A field robot's cable bundles pass through the open bay above each wheel and need a tie point there, clear of the tyre. The support mounts on the inner face of a vertical aluminium lip, 4 mm thick and 76 mm wide, with two 5.5 mm holes 60 mm apart and 15 mm below the top of the wheel fork that the lip belongs to. The lip's bend ends 8 mm below that top, and frame rails leave 85.8 mm between them, centred on the lip. The tie should hold the bundle 25 to 35 mm behind the lip, near its middle, and 40 to 55 mm below the holes. Allow for a 50 N tug, rain and mud. The run is 400 a year.

The tie point must stand behind and below the two holes, so one flat piece with one square bend is enough. I cut it from 3 mm 5052 aluminium, bend it and powder coat it.

The flat part is 76 mm wide, which leaves about 5 mm to each rail. Its top edge is 7 mm above the screws, exactly where the lip's bend ends. On one side the flat runs down to 33 mm below the screws and carries the bend there. The bend starts 6 mm below the upper strip, so that strip stays flat.

The fin stands on the lip's middle and reaches 45 mm back. Its 10 mm eye for a cable tie is 30 mm behind the lip and 48 mm below the screws. The fin's free corners are rounded by 5 and 10 mm, since cables lie beside them.

CAD program (OpenSCAD, mm):

```openscad
// Hanger. A fin behind the fork's lip, with an eye for a cable tie.

$fn = 96;

SHEET = 3;
CLEAR = [[3, 3.4], [3.5, 4.2], [4, 4.5], [5, 5.5], [6, 6.6], [8, 9]];  // ISO 273 clearance holes
LIP_W = 76;
LIP_SCREW_X = 30;

a = LIP_W / 2;
root = -1.5 * SHEET;
bend_top = -14;
bend_bottom = -33;

outer = 2 * SHEET;
inner = SHEET;
eps = 0.01;

// Points along an arc; a zero radius gives a single sharp corner
function arc(c, r, from, to) =
    let (n = $fn / 4)
    r == 0 ? [c] : [for (i = [0:n])
        let (t = from + (to - from) * i / n)
        c + r * [cos(t), sin(t)]];

// Rectangle between two corners, radii counterclockwise from lower left
module rounded_rect(p, q, r) {
    polygon(concat(
        arc([p.x + r[0], p.y + r[0]], r[0], 180, 270),
        arc([q.x - r[1], p.y + r[1]], r[1], 270, 360),
        arc([q.x - r[2], q.y - r[2]], r[2], 0, 90),
        arc([p.x + r[3], q.y - r[3]], r[3], 90, 180)
    ));
}

// Lip plate with its two screw holes
module plate() {
    translate([0, SHEET, 0])
        rotate([90, 0, 0])
            linear_extrude(SHEET)
                difference() {
                    union() {
                        rounded_rect([-a, -8], [a, 7], [0, 3, 3, 3]);
                        rounded_rect([-a, -33], [root, -8 + eps], [6, 0, 0, 0]);
                    }
                    for (x = [-LIP_SCREW_X, LIP_SCREW_X])
                        translate([x, 0])
                            circle(d = lookup(5, CLEAR));
                }
}

// Square bend from the plate's edge, turning toward +Y
// Both ends run on by eps into the plate and the fin
module bend() {
    translate([0, 0, bend_bottom])
        linear_extrude(bend_top - bend_bottom)
            polygon(concat(
                [[root - eps, 0]],
                arc([root, outer], outer, -90, 0),
                [[root + outer, outer + eps], [root + inner, outer + eps]],
                arc([root, outer], inner, 0, -90),
                [[root - eps, outer - inner]]
            ));
}

// Fin with the eye for the cable tie
module fin() {
    rotate([90, 0, 90])
        linear_extrude(SHEET, center = true)
            difference() {
                rounded_rect([2 * SHEET, -62.5], [45, bend_top], [5, 10, 10, 0]);
                translate([30, -48])
                    circle(5);
            }
}

union() {
    plate();
    bend();
    fin();
}
```
